Inside a moulded mains plug, this part joins a flat brass blade to a stranded copper conductor at 20 A. Take the front edge of the blade's pad, on its centreline and mid-plane, as datum.

- The pad is 6 mm wide, 6.6 mm long and 2 mm thick. A 2 mm rivet passes through it 3.3 mm back. One rivet only, so the part must stop the blade turning.
- The part's front must lie level with the pad's, since it stops against the housing there.
- The conductor, 3.3 mm² and about 2.3 mm across, runs parallel to the blade, 3.05 mm to its left and 0.5 mm above mid-plane. Its 4 mm insulation starts 13.1 mm back.
- Another pole lies to the left: stay within 5 mm of the centreline on that side.

Plastic is later moulded round it all. Yearly need: 150,000.

Copper strip, 0.8 mm, carries the current in little room and curls easily round strands. It is stamped, tinned and closed in a crimp press.

The body is a channel. Its lower flange runs on as a 6 x 6.6 mm tongue under the blade, with a 2.1 mm rivet hole. The blade's edge lies along the channel's fold, so it cannot swivel on the rivet. The channel's back reaches 4.9 mm to the left, inside the limit.

A 1.5 mm notch separates the channel from the crimp arms, so the arms can close without distorting it. The smallest section there is about 5.8 mm², well above the conductor's 3.3 mm².

The closed barrel is 4 mm long, 4.6 mm wide and 3.1 mm high. Its two arms meet and curl into the strands, squeezing them to 2.7 mm², 18% less. It ends 1 mm before the insulation.

CAD program (CadQuery, mm):

```python
"""Crimp terminal. The brief's datum, at the front edge of the blade's pad, is the point (-0.4, 24, -0.5) here; back is +y, left is -x and up is +z."""

from math import sqrt
import cadquery as cq

PAD_W = 6
PAD_L = 6.6
PAD_R = 1
RIVET_HOLE = 2.1
SPIGOT_END = 24
RIVET_Y, PAD_END = SPIGOT_END + PAD_L / 2, SPIGOT_END + PAD_L
STRIP = 0.8
CRIMP_R = 1.1
WALL = 0.9
NOTCH_L = 1.5
BARREL_L = 4
CRIMP_W = 2 * CRIMP_R + STRIP
LOBE_R, CURL = 0.4, 0.4  # B crimp, 4.6 wide and 3.1 high: the arms meet, curl into the strands and squeeze them by 18%
FOLD_R = 2 * STRIP
LEAF_W = 5.8
BOX_W = LEAF_W + 2 * (FOLD_R + STRIP)
FLOOR_X = STRIP - BOX_W / 2  # the inside of a tail's back
PLUG_CRIMP_Y = PAD_END + NOTCH_L
RIVET_X = PAD_W / 2 + FLOOR_X + CRIMP_R  # the pad's edge lies along the terminal's fold, so that it can't swivel

FOLD_X = FLOOR_X + CRIMP_R
LOBE_Z = CRIMP_W / 2 - LOBE_R


def trough(wall=STRIP):
    """The filled U of the tail, wall thicker than its inside, along the pad and the notch."""
    return (
        cq.Workplane("XZ", origin=(FLOOR_X - wall, PLUG_CRIMP_Y, 0))
        .rect(CRIMP_R + WALL + wall, CRIMP_W + 2 * wall, centered=(False, True))
        .extrude(PAD_L + NOTCH_L)
        .edges("|Y and <X")
        .fillet(CRIMP_R + wall)
    )


def crimped(section, wall=0):
    """The B of the squeezed strands, or with a wall, of the closed barrel's outside."""
    top = CRIMP_W / 2 + wall
    back = FLOOR_X - wall
    flat = STRIP / 2
    bend = (CRIMP_R + wall) * sqrt(0.5)
    lobe = LOBE_R + wall
    section = (
        section.moveTo(FOLD_X, top)
        .threePointArc((FOLD_X - bend, flat + bend), (back, flat))
        .lineTo(back, -flat)
        .threePointArc((FOLD_X - bend, -flat - bend), (FOLD_X, -top))
    )
    if wall:
        # the arms meet in the middle
        meet = (FOLD_X + sqrt(lobe**2 - LOBE_Z**2), 0)
        section = section.threePointArc((FOLD_X + lobe, -LOBE_Z), meet)
    else:
        inner = LOBE_Z - LOBE_R
        section = (
            section.threePointArc((FOLD_X + lobe, -LOBE_Z), (FOLD_X, -inner))
            .lineTo(FOLD_X - CURL, -inner)
            .lineTo(FOLD_X - CURL, inner)
            .lineTo(FOLD_X, inner)
        )
    return section.threePointArc((FOLD_X + lobe, LOBE_Z), (FOLD_X, top)).close()


pad = (
    cq.Workplane("XY", origin=(RIVET_X, RIVET_Y, -CRIMP_W / 2 - STRIP))
    .rect(PAD_W, PAD_L)
    .circle(RIVET_HOLE / 2)
    .extrude(STRIP)
    .edges("|Z and >X")
    .fillet(PAD_R)
)

channel = trough().cut(trough(0))

# two crimp arms, closed on the conductor
barrel = cq.Workplane("XZ", origin=(0, PLUG_CRIMP_Y + BARREL_L, 0))
barrel = crimped(crimped(barrel, STRIP)).extrude(BARREL_L)

result = pad.union(channel).union(barrel)
```
